Each of the four swivel castors of an indoor transport robot needs a foot that joins it to the steel structure, and one design should serve all four places, 1,600 a year. With the swivel axis as datum, the castor's 80 x 80 mm top plate has four 9 mm holes on a 60 mm square, and its wheels trail 20 mm; at the front, a 15 mm thick upright arm stands on the foot with its near face 47 mm to one side, and carries 1.2 kN. At the rear the foot enters a slot 10.4 mm high in a 15 mm thick beam, which runs over it along its centre line and also grips it from below between 46 and 74 mm from the axis; there the load reaches 2.2 kN on a step.

A flat plate suits both places: the front arm stands on it, and the rear beam takes it into a slot. I cut it from 10 mm S235, which welds to either structure and enters the 10.4 mm slot with 0.4 mm to spare.

The plate is 80 mm wide, like the castor's, and 108 mm long. It reaches 68 mm from the swivel axis, so 6 mm remains beyond the front arm for a weld bead, and the rear beam's lower grip holds 22 mm of it.

The front is the cantilever. With the wheels trailing away from the arm, the lever is 47 + 20 = 67 mm. 1,200 N x 67 mm over 80 x 10²/6 = 1,333 mm³ gives 60 MPa, well below the 235 MPa yield.

Four M8 threads go through the plate, so the castor is screwed on from below and no nuts are needed beside the arm or beam.

CAD program (build123d, mm):

```python
"""Castor foot."""

from build123d import *

CASTOR_PLATE = 80
CASTOR_PITCH = 60
FOOT_T, FOOT_REACH = 10, 68


def grid(dx, dy):
    return [(x * dx / 2, y * dy / 2) for x in (-1, 1) for y in (-1, 1)]


def holes(d, places):
    with Locations(*places):
        Hole(d / 2)


with BuildPart() as foot:
    with BuildSketch():
        with Locations(((FOOT_REACH - CASTOR_PLATE / 2) / 2, 0)):
            RectangleRounded(FOOT_REACH + CASTOR_PLATE / 2, CASTOR_PLATE, 6)
    extrude(amount=FOOT_T)
    holes(8, grid(CASTOR_PITCH, CASTOR_PITCH))

result = foot.part
```
